Inside each thruster of our ROV a small motor hangs in a dry aluminium can. This part carries the motor and centres it. That matters, because a magnet on its shaft turns only 0.45 mm from a fixed wall.

Datum is a ledge in the can, facing the shaft end. Above the ledge the bore is 28.0 mm, below it 27.0. The motor, 26 mm in diameter, sits below with its face level with the ledge. On that face is a centring boss, 9.96 mm across and 1.5 high, and two M2 threads, 4.5 deep and 17 mm apart. A sealing plug fills the can from 3.5 mm above the ledge, leaving only a 13.9 mm hole in the middle.

Torque peaks at 0.06 N m. The motor's heat should reach the can. Four per vehicle, 400 a year.

Centring and heat both ask for metal touching the can, so this is a turned aluminium disc pressed into the 28 mm bore against the ledge. At 28.05 mm it has 0.05 of interference. The peak torque is only 0.06 / 0.014 = 4.3 N at the rim, so it needs no key.

The rim and the 10 mm pilot hole are cut in one chucking. The hole is then as true to the can as the lathe. The motor's boss has 0.04 mm of play in it, so it sits at most 0.02 off centre, and that is all the play takes from the magnet's 0.45 mm.

The height is tight: there are 3.5 mm between ledge and plug. The disc takes 2.5 and leaves 1.0. A pan head for M2 is 1.6 high and would foul the plug, so the two screw holes are countersunk for flush heads. An M2 × 6 screw then reaches 3.5 mm into the motor's 4.5 mm threads.

A 0.3 mm chamfer on the leading edge starts the press.

CAD program (build123d, mm):

```python
"""Motor plate."""

from build123d import *

M1_6 = 1.6
M2 = 2
M2_5 = 2.5
M3 = 3
M8 = 8
CLEAR = {M1_6: 1.8, M2: 2.4, M2_5: 2.9, M3: 3.4, M8: 8.2}
SINK_M2 = 4.5
MOTOR_BOSS = 10
MOTOR_PCD = 17
MOTOR_PLATE_T, MOTOR_PLATE_D, PRESS = 2.5, 28, 0.05
SIDES = (-1, 1)
UP = (Align.CENTER, Align.CENTER, Align.MIN)

with BuildPart() as plate:
    Cylinder((MOTOR_PLATE_D + PRESS) / 2, MOTOR_PLATE_T, align=UP)
    chamfer(plate.edges().sort_by(Axis.Z)[0], 0.3)
    Hole(MOTOR_BOSS / 2)
    with Locations(*[(s * MOTOR_PCD / 2, 0, MOTOR_PLATE_T) for s in SIDES]):
        CounterSinkHole(CLEAR[M2] / 2, SINK_M2 / 2, counter_sink_angle=90)

result = plate.part
```
